Hoses and leads for a swinging arm arrive from below in two corrugated conduits and go on upward, one bundle in a further conduit and the other loose; this part anchors the conduits on the arm and lets the lines pass through without a joint. Each conduit end is a fitting with an M20 × 1.5 stud 9 mm long, 24 mm across flats and with a 16 mm clear way. The part sits on a flat steel wing, 4 mm thick and 66 mm high, whose M4 threads form a rectangle 55 mm wide and 32 mm high about the part's centre, and the conduits tug at it with some 50 N at every swing; make 200 a year.

Lines that run through unbroken need two straight ways, so this is a plain block with two vertical bores. They are 28 mm apart: a 24 mm hexagon measures 27.7 mm over its corners, so neighbouring fittings can still be turned. The bores are 18.5 mm, wider than the fittings' 16 mm way, so no edge catches a hose.

Both ends of each bore are threaded M20 × 1.5 for 11 mm, enough for the 9 mm studs. The four screw holes pass at heights where the bores are unthreaded, which leaves 2 mm of wall beside them. With 30 mm of depth there are 5 mm in front of and behind the threads.

The block measures 64 × 66 × 30 mm and is milled from aluminium 6061 bar. Its threads stand up to fittings being changed in repairs, and the 50 N tug is small for this section.

The model, in CadQuery:

```python
"""Conduit block."""

import cadquery as cq


def four(u, v):
    """The corners of a centred rectangular pattern."""
    return [(a * u / 2, b * v / 2) for a in (-1, 1) for b in (-1, 1)]


def pair(u):
    return (-u / 2, u / 2)


CLEAR = {3: 3.4, 4: 4.5, 5: 5.5, 6: 6.6, 8: 9}
CONDUIT_THREAD = (20, 1.5)
BLOCK_W = 64
BLOCK_T = 30
BLOCK_H = 66
BLOCK_WAYS = pair(28)
BLOCK_SCREWS = four(55, 32)


thread, pitch = CONDUIT_THREAD
ways = [(0, y) for y in BLOCK_WAYS]

joiner = (
    cq.Workplane("XY")
    .box(BLOCK_T, BLOCK_W, BLOCK_H)
    .faces(">Z")
    .workplane(origin=(0, 0, 0))
    .pushPoints(ways)
    .cboreHole(thread - pitch, thread, 11)
    .faces("<Z")
    .workplane(origin=(0, 0, 0))
    .pushPoints(ways)
    .hole(thread, 11)
    .faces(">X")
    .workplane(origin=(0, 0, 0))
    .pushPoints(BLOCK_SCREWS)
    .hole(CLEAR[4])
)

result = joiner
```
